- Lifts a steel dust strip through a slider's carriage, so that the strip can stay still while the carriage runs under it.
- Strip: 18 mm wide and 0.1 mm thick. It slides at up to 900 mm/s, without oil.
- Datum: the carriage's mid-length y = 0 and the slider's underside z = 0.
- The carriage has an open channel, 19.2 mm wide, floor at z 45 mm. Its table ends squarely at y ±20.3 mm; below the floor there is free space beyond those ends.
- The strip's underside must crest at z 46.4 mm, level to y ±16.4 mm, then fall away on a 25 mm radius.
- The strip passes above the part and keeps it down. Friction drags it both ways along y.
- Needed: 6,000 a year.

Steel slides dry over this part on every stroke, so it is moulded in acetal, which has low friction and will not scratch the strip.

Between the channel's floor and the strip there is 1.4 mm, and the guide fills it as a plain saddle. Its top follows the strip's own path: level in the middle, then curved at 25 mm radius toward both ends. The guide ends at y ±22 mm, before the curve does, so wear at its end edges must be tested.

The strip holds the saddle down, so only the drag along the travel needs a stop. A hook at each end reaches 1.5 mm below the floor, over the table's end, with 0.25 mm of play. No screw is needed, which matters because a screw head would lie in the strip's way.

It is 18.4 mm wide. That carries the strip's full 18 mm and leaves 0.4 mm to each wall of the channel.

The part in FreeCAD (millimetres):

```python
"""Strip guide. A saddle in the carriage's channel, hooked over both ends of the table"""

import math
import FreeCAD as App
import Part
from FreeCAD import Vector

CAR_Y = 130.5
BASE_L = 220
CHANNEL_Z = 45
TOOL_Z = 50
TOOL_X = 13
PAD_W = 6.8
PAD_OUT = 20.3
DECK_Z = 40
STRIP_PAST = 3.4
HUMP_H, HUMP_R, HUMP_ANGLE, SHOE_Y = 6.4, 25, 22, 42  # the strip's way through the carriage


def bend(angle):
    """Run and rise of the strip's bend after turning by angle."""
    a = math.radians(angle)
    return HUMP_R * math.sin(a), HUMP_R * (1 - math.cos(a))


HUMP_ARC = bend(HUMP_ANGLE)
HUMP_TOP = SHOE_Y - 2 * HUMP_ARC[0] - (HUMP_H - 2 * HUMP_ARC[1]) / math.tan(math.radians(HUMP_ANGLE))
HALF_W = TOOL_X - PAD_W / 2 - 0.4


def point(y, z):
    return Vector(-HALF_W, y, z)


def both_sides(half):
    return [*half, *[(-y, z) for y, z in half[::-1]]]


def strip_line(y0, y1):
    """The strip's underside from y0 to y1, about the carriage's middle, as edges."""
    (run, rise), top = HUMP_ARC, DECK_Z + HUMP_H
    mid_run, mid_rise = bend(HUMP_ANGLE / 2)
    edges = [Part.makeLine(point(-HUMP_TOP, top), point(HUMP_TOP, top))]
    for side, end in ((-1, y0), (1, y1)):
        crest = [
            point(side * HUMP_TOP, top),
            point(side * (HUMP_TOP + mid_run), top - mid_rise),
            point(side * (HUMP_TOP + run), top - rise),
        ]
        foot = [
            point(side * SHOE_Y, DECK_Z),
            point(side * (SHOE_Y - mid_run), DECK_Z + mid_rise),
            point(side * (SHOE_Y - run), DECK_Z + rise),
        ]
        edges += [
            Part.Arc(*crest).toShape(),
            Part.makeLine(crest[2], foot[2]),
            Part.Arc(*foot).toShape(),
            Part.makeLine(foot[0], point(end, DECK_Z)),
        ]
    return edges


def under_strip(y0, y1):
    """All that lies under the strip, seen from the side."""
    rest = Part.makePolygon([point(y0, DECK_Z), point(y0, 0), point(y1, 0), point(y1, DECK_Z)])
    edges = Part.sortEdges(strip_line(y0, y1) + rest.Edges)[0]
    return Part.Face(Part.Wire(edges))


STRIP_ENDS = (-STRIP_PAST - CAR_Y, BASE_L + STRIP_PAST - CAR_Y)

hook, end, foot = PAD_OUT + 0.25, PAD_OUT + 1.75, CHANNEL_Z - 1.5
corners = both_sides([(hook, CHANNEL_Z), (hook + 0.05, foot), (end - 0.05, foot), (end, CHANNEL_Z), (end - 0.1, TOOL_Z)])
side = Part.Face(Part.makePolygon([point(y, z) for y, z in corners + corners[:1]]))

across = Vector(2 * HALF_W, 0, 0)
guide = side.extrude(across)
foot_edges = [e for e in guide.Edges if e.BoundBox.ZMax < foot + 0.1 and e.BoundBox.XLength > HALF_W]
guide = guide.makeFillet(0.3, foot_edges)
guide = guide.common(under_strip(*STRIP_ENDS).extrude(across))

result = guide
Part.show(result)
```
